In a bag gripper this part comes down on the bag and steadies it while it is carried. From the gripper's axis, four 20 mm guide rods with M8 threads stand on it at (±150, ±95) mm, and a guided air cylinder pushes with 322 N through a 110 × 40 mm spacer held by two M8 screws at (±22, -140) mm. It travels 125 mm between finger holders that leave 420 mm in the x direction, presses on dusty paper or woven bags, and is needed 60 times a year.

Dusty bags rub against this plate all day, so it is 304 sheet, which needs no paint to wear off. It is laser-cut and folded in two bends, with no tooling of its own.

It is 380 mm long in x, 20 mm clear of the finger holders on each side, and 340 mm wide in y, which takes in the cylinder's spacer. Two rims, 20 mm high, run the full length and point up. They stiffen the 3 mm sheet between the rods and turn rounded edges to the bag along two sides. The two ends, each 340 mm wide, have no rims, and square cut edges there can tear a bag: their lower edges are ground to a radius of 1 mm, which runs on round the bends and up the outside of the rims. The spacer clears the inside of the bend by 4 mm.

The cylinder pushes 140 mm off centre. If the rods took none of that, the cylinder's guides would take it all, and the sheet would bend at the spacer's edge, 120 mm off centre and 110 mm long: 322 × 120 / (110 × 3² / 6) = 234 MPa, more than the 210 MPa or so at which 304 yields. So the sheet needs the rods. Screwed flat to it, the two at y = 95 mm keep it level there, 215 mm from that edge, which leaves 322 × (120² / 2 + 120 × 95) / 215 = 27 900 N mm at the spacer, or 169 MPa. Their screws must stay tight. Six 9 mm holes take the M8 screws from below.

CAD program (CadQuery, mm):

```python
"""Press plate, drawn on its side: x points up from its underside, y is the gripper's y, and z runs along its length from the end at the gripper's x = 190 toward -x."""

import cadquery as cq

CLEAR_M8 = 9  # ISO 273, medium
LENGTH, WIDTH = 380, 340
T = 3
RIM = 20
RODS = (300, 190)
CYLINDER_Y = -140
SCREWS = 44
YOKE_SCREWS = [(CYLINDER_Y, -SCREWS / 2), (CYLINDER_Y, SCREWS / 2)]


def rounded_block(x, width, depth, length, radius):
    """Block from x to depth, with its two long edges at x rounded."""
    return (
        cq.Workplane("XY", origin=(x, 0, 0))
        .box(depth - x, width, length, centered=(False, True, False))
        .edges("|Z and <X")
        .fillet(radius)
    )


def folded_u(width, depth, t, length):
    """Sheet bent to a U, inside radius t, from z = 0 to length; its back lies on x = 0 and its legs point to +x."""
    outside = rounded_block(0, width, depth, length, 2 * t)
    inside = rounded_block(t, width - 2 * t, depth, length, t)
    return outside.cut(inside)


plate = folded_u(WIDTH, RIM, T, LENGTH)
plate = plate.faces("<X").edges("|Y").fillet(1)  # the ends' lower edges, which meet the bag; it runs on round the bends and up the rims

middle = cq.Workplane("YZ", origin=(0, 0, LENGTH / 2))
rod_holes = middle.rarray(RODS[1], RODS[0], 2, 2).circle(CLEAR_M8 / 2).extrude(T)
yoke_holes = middle.pushPoints(YOKE_SCREWS).circle(CLEAR_M8 / 2).extrude(T)

result = plate.cut(rod_holes).cut(yoke_holes)
```
